Close the underside of a robot's cast base against water, to IP67, and let a fitter open it again. The base stands flat on a welding table, so nothing may project below its foot.

The datum is the seat inside the base, 5 mm above the table. The recess round it is Ø157, and the opening to be covered is Ø126. A ring groove in the seat runs from Ø131.2 to Ø136.8 and is 1.5 mm deep; it holds an O-ring of 2 mm cord. Outside the groove are eight M3 threads on Ø145, 8 mm deep, the first at 22.5° from the base's axis.

The load is 1 m of water, or 10 kPa. Yearly need: 1,000.

A flat disc is enough, because the base already holds the seal groove. I laser-cut it from 3 mm 6061 sheet, drill and countersink it, and anodise it black.

It is drawn up metal to metal, so the groove alone sets the squeeze: 2 mm of cord in 1.5 mm is a quarter. All eight holes lie outside the O-ring, and no screw needs a seal of its own.

The 3 mm thickness leaves 2 mm between plate and table. Countersinks of Ø6.7 keep the screw heads out of that gap. Under 10 kPa the disc bows by about 0.1 mm at its centre, even if it is only supported on the screw circle.

At Ø156 it has 0.5 mm of play all round in the recess, and 2.1 mm of metal outside each countersink.

The model, in CadQuery:

```python
"""Floor plate, drawn upside down: Z = 0 is the face on the base's seat, and Z points down to the table, where the countersinks are."""

import cadquery as cq

CLEAR = {2.5: 2.9, 3: 3.4, 4: 4.5, 5: 5.5, 6: 6.6, 8: 9}
FLOOR_D = 157
FLOOR_CIRCLE = 145
FLOOR_SCREWS = 8
FLOOR_T = 3

# The bolt circle straddles the X axis.
result = (
    cq.Workplane("XY")
    .circle((FLOOR_D - 1) / 2)
    .extrude(FLOOR_T)
    .faces(">Z")
    .workplane(origin=(0, 0, FLOOR_T))
    .polarArray(FLOOR_CIRCLE / 2, 180 / FLOOR_SCREWS, 360, FLOOR_SCREWS)
    .cskHole(CLEAR[3], 2 * 1.12 * 3, 90)
)
```
